On the side of the camera's mast is a rotary encoder with 20 detents, wired to the gimbal's controller. It needs a knob that a technician can turn with gloves on, in the rain.

The encoder's shaft is 6 mm in diameter with a flat 1.5 mm from its axis. It comes out of the middle of a round boss 38 mm across and ends 8.5 mm above the boss. The knob must turn free of the boss with a gap of about 0.5 mm, and should look like its continuation. It must come off the shaft undamaged for repair. Only finger force acts on it. One goes on each rover, so 40 a year.

Forty small knobs a year do not justify a mould, and fingers load them lightly, so I print the dial in PA12 powder. The slightly rough skin of such prints also helps a wet glove.

It is 38 mm across, flush with the boss, and 14 mm high. The 10 mm next to the boss are a plain cylinder to hold; above that it slopes in to a raised rim, which stands 2 mm over the face.

The hole copies the shaft with 0.1 mm of play: 6.2 mm in diameter, with its flat 1.6 mm from the axis. The flat carries the torque, so a soft silicone adhesive, which peels off for repair, only has to stop the dial from coming off. The hole is blind and 8 mm deep. It bottoms on the shaft's end, which sets the 0.5 mm gap without measuring, and 4 mm of solid material remains above it to keep rain out.

CAD program (CadQuery, mm):

```python
"""Dial."""

import cadquery as cq

DIAL_D = 38
DIAL_L = 14

r = DIAL_D / 2
dial = (
    cq.Workplane("XZ")
    .polyline([
        (0, 0),
        (r, 0),
        (r, DIAL_L - 4),
        (r - 2.5, DIAL_L - 2),
        (r - 2.5, DIAL_L - 0.5),
        (r - 3, DIAL_L),
        (r - 5, DIAL_L),
        (r - 6, DIAL_L - 2),
        (0, DIAL_L - 2),
    ])
    .close()
    .revolve(360, (0, 0, 0), (0, 1, 0))
)

# 6 mm shaft with a flat
shaft = (
    cq.Workplane("XY")
    .circle(3.1)
    .extrude(8)
    .cut(cq.Workplane("XY").center(3.1, 0).rect(3, 6).extrude(8))
)

result = dial.cut(shaft)
```
